The left wing of a survey aircraft needs an upturned end that closes it and lowers drag. Datum: the leading edge of the wing's end section, on its chord plane.

- Wing end: NACA four-digit section, chord 184 mm, 14% thick, cambered 8 mm at 45% of the chord, trailing edge 2.4 mm thick; formed skins 0.9 mm thick, open inside for at least 15 mm.
- The wing's carbon spar, 18 mm across, lies 35 mm aft and 5 mm up and ends 6 mm inside the joint. The skins shrink up to 3 mm along it in the cold, so it must stay free.
- The aileron's 2 mm hinge wire crosses the joint 138 mm aft and 5.6 mm up, and ends 58 mm beyond it. A mechanic must be able to pull it out from outside.
- No more than 131 mm outboard of the joint.
- Lift of about 20 N at 4 g.
- Outdoors, -20 to 45 °C; 100 a year.

The shape curves, sweeps and thins at once, and it has to be hollow, so I print it in PA12 and avoid a mould for 100 pieces a year.

It bends up through 50° on a 170 mm radius. That takes 170 × sin 50° = 130 mm of span and ends 61 mm higher. The chord shrinks from 184 mm to 8 mm on the way, so the tip has no blunt end.

Most of the skin is 0.9 mm thick as far as 38° of the bend; the small remainder and the trailing edge are solid. A spigot 13 mm long enters the wing, set in 1 mm for the skin and adhesive. The spar enters through a 19 mm hole in the spigot's end wall, and the hollow behind it leaves more than the 3 mm that shrinkage needs. A 12 mm hole beside it empties the powder.

The hinge wire's 2.6 mm bore runs straight on while the tip curves up. It therefore breaks out underneath, about 45 mm past the joint, and leaves the wire's end where pliers can grip it.

A PA12 print can leave both holes about 0.3 mm tight, which would take up all the play of an 18.2 mm hole and a 2.3 mm bore. So the spar has 1 mm of play and the wire 0.6 mm; a tight print still leaves them about 0.7 mm and 0.3 mm. Neither hole places the winglet: the spigot does that in the skins. Before the winglet is bonded, the wire's bore is cleared of caked powder with a 2.3 mm drill. The spar's end is waxed, so that stray adhesive can't hold it.

The model, in CadQuery:

```python
"""Left winglet, in the wing's frame: x outboard, y aft, z up. The brief's datum lies at (1470, 144, 0)."""

from math import atan, cos, degrees, pi, sqrt
import cadquery as cq

GLUE = 0.1
PRINT_WALL = 1.2
THIN_WALL = 0.9
LAP = 13  # length of the spigot
WING_FOIL = dict(length=1470, sweep=144, root=375, tip=184, thick=0.14, camber=8, edge=1.2, hinge=0.75)
CAMBER_PEAK = 0.45
SKIN = 0.9
WINGLET_R = 170
WINGLET = ((0, 144, 328), (8, 149, 327), (16, 158, 328), (24, 174, 330), (32, 200, 335), (40, 243, 341), (46, 295, 346), (50, 342, 350))  # bend, leading and trailing edge
SPAR_Y = 179
SPAR_Z = 5
SPAR_D = 18
WIRE_D = 2
SPAR_PLAY, WIRE_PLAY = 1, 0.6  # both must slide, though a print can leave their holes 0.3 tight
ALONG_X = cq.Location((0, 0, 0), (0, 1, 0), 90)


def at(frame, point):
    """A point of a frame."""
    return cq.Vector(*(frame * cq.Location(point)).toTuple()[0])


def between(rows, t):
    """The row at t, on curves that pass through the rows and never overshoot them."""
    def slope(k, i):
        rates = [(b[i] - a[i]) / (b[0] - a[0]) for a, b in zip(rows[max(k - 1, 0):k + 1], rows[max(k - 1, 0) + 1:k + 2])]
        return 2 * rates[0] * rates[-1] / (rates[0] + rates[-1]) if rates[0] * rates[-1] > 0 else 0

    k = min(max(sum(row[0] <= t for row in rows) - 1, 0), len(rows) - 2)
    a, b = rows[k:k + 2]
    h = b[0] - a[0]
    s = (t - a[0]) / h
    return [(1 + 2 * s) * (1 - s) ** 2 * a[i] + s * (1 - s) ** 2 * h * slope(k, i) + s * s * (3 - 2 * s) * b[i] + s * s * (s - 1) * h * slope(k + 1, i)
            for i in range(1, len(a))]


def steps(a, b, count):
    return [a + (b - a) * k / count for k in range(count + 1)]


def closed(edge):
    return cq.Wire.assembleEdges([edge, cq.Edge.makeLine(edge.endPoint(), edge.startPoint())])


def rod(frame, d, start, end):
    """A cylinder along a frame's z."""
    return cq.Solid.makeCylinder(d / 2, end - start).moved(frame * cq.Location((0, 0, start)))


def planform(foil, x):
    """Leading edge and chord at a station."""
    return foil["sweep"] * x / foil["length"], foil["root"] + (foil["tip"] - foil["root"]) * x / foil["length"]


def ordinate(foil, chord, s, side):
    """NACA four-digit section with a blunt trailing edge: height at the share s of the chord; side 0 is the mean line."""
    half = 5 * foil["thick"] * chord * (0.2969 * sqrt(s) - 0.126 * s - 0.3516 * s ** 2 + 0.2843 * s ** 3 - 0.1036 * s ** 4) + foil["edge"] * s
    reach = CAMBER_PEAK if s < CAMBER_PEAK else 1 - CAMBER_PEAK
    return foil["camber"] * (1 - ((s - CAMBER_PEAK) / reach) ** 2) + side * half


def foil_side(foil, lead, chord, side, wall=0, end=1):
    """Points of one side, from the leading edge aft, taken in by a wall, to a share of the chord."""
    points = []
    for t in steps(0, 1, 14):
        s = end * (1 - cos(t * pi / 2))
        y, z = lead + s * chord, ordinate(foil, chord, s, side)
        normal = cq.Vector(0, side * (ordinate(foil, chord, s + 1e-5, side) - z), -side * 1e-5 * chord).normalized() if s else cq.Vector(0, 1, 0)
        points.append(cq.Vector(0, y, z) + normal * wall)
    return points


def foil_wire(frame, foil, lead, chord, wall=0, end=1):
    upper, lower = (foil_side(foil, lead, chord, side, wall, end) for side in (1, -1))
    points = [at(frame, p.toTuple()) for p in upper[::-1] + lower[1:]]
    return closed(cq.Edge.makeSpline(points, parameters=[float(k) for k in range(len(points))]))


def upturned_tip(foil, rows, radius, angles, wall=0, end=1):
    """The tip, which bends up on a radius while it sweeps back and thins."""
    sections = []
    for angle in angles:
        lead, trail = between(rows, angle)
        share = (trail - lead) / foil["tip"]
        thin = dict(foil, camber=foil["camber"] * share, edge=0.5 + (foil["edge"] - 0.5) * share, thick=foil["thick"] * (1 - 0.25 * angle / rows[-1][0]))
        frame = cq.Location((foil["length"], 0, radius), (0, 1, 0), -angle) * cq.Location((0, 0, -radius))
        sections.append(foil_wire(frame, thin, lead, trail - lead, wall, end))
    return cq.Workplane(obj=cq.Solid.makeLoft(sections))


def chord_line(foil, share, x):
    """A frame on the mean line at a share of the chord, with its x along the span."""
    lead, chord = planform(foil, x)
    swept = atan((foil["sweep"] + share * (foil["tip"] - foil["root"])) / foil["length"])
    return cq.Location((x, lead + share * chord, ordinate(foil, chord, share, 0)), (0, 0, 1), degrees(swept))


def hinge(foil, x):
    return chord_line(foil, foil["hinge"], x)


def spigot(station, length, wall, end):
    """The wing's end section, taken in by a wall and extruded outboard from a station."""
    wire = foil_wire(cq.Location((station, 0, 0)), WING_FOIL, *planform(WING_FOIL, WING_FOIL["length"]), wall, end)
    return cq.Workplane(obj=cq.Solid.extrudeLinear(wire, [], cq.Vector(length, 0, 0)))


def make_left_winglet():
    x, lap = WING_FOIL["length"], SKIN + GLUE
    room = [(angle, lead + angle / 8, trail) for angle, lead, trail in WINGLET]
    pin = hinge(WING_FOIL, x) * ALONG_X
    hollow = upturned_tip(WING_FOIL, room, WINGLET_R, steps(0.6, 38, 12), THIN_WALL, 0.88).cut(cq.Workplane(obj=rod(pin, WIRE_D + 3, 25, 90)))
    winglet = (
        upturned_tip(WING_FOIL, WINGLET, WINGLET_R, steps(0, WINGLET[-1][0], 14))
        .cut(hollow)
        .union(spigot(x - LAP, LAP + 0.5, lap, 0.88))
        .cut(spigot(x - LAP + PRINT_WALL, LAP + 2, lap + THIN_WALL, 0.86))
    )
    for y, d in ((SPAR_Y, SPAR_D + SPAR_PLAY), (225, 12)):  # the spar's end, and a way out for the powder
        winglet = winglet.cut(cq.Workplane(obj=rod(cq.Location((0, y, SPAR_Z + (y > SPAR_Y) * 3)) * ALONG_X, d, x - LAP - 1, x - 2)))
    return winglet.cut(cq.Workplane(obj=rod(pin, WIRE_D + WIRE_PLAY, -LAP - 1, 90)))


result = make_left_winglet()
```
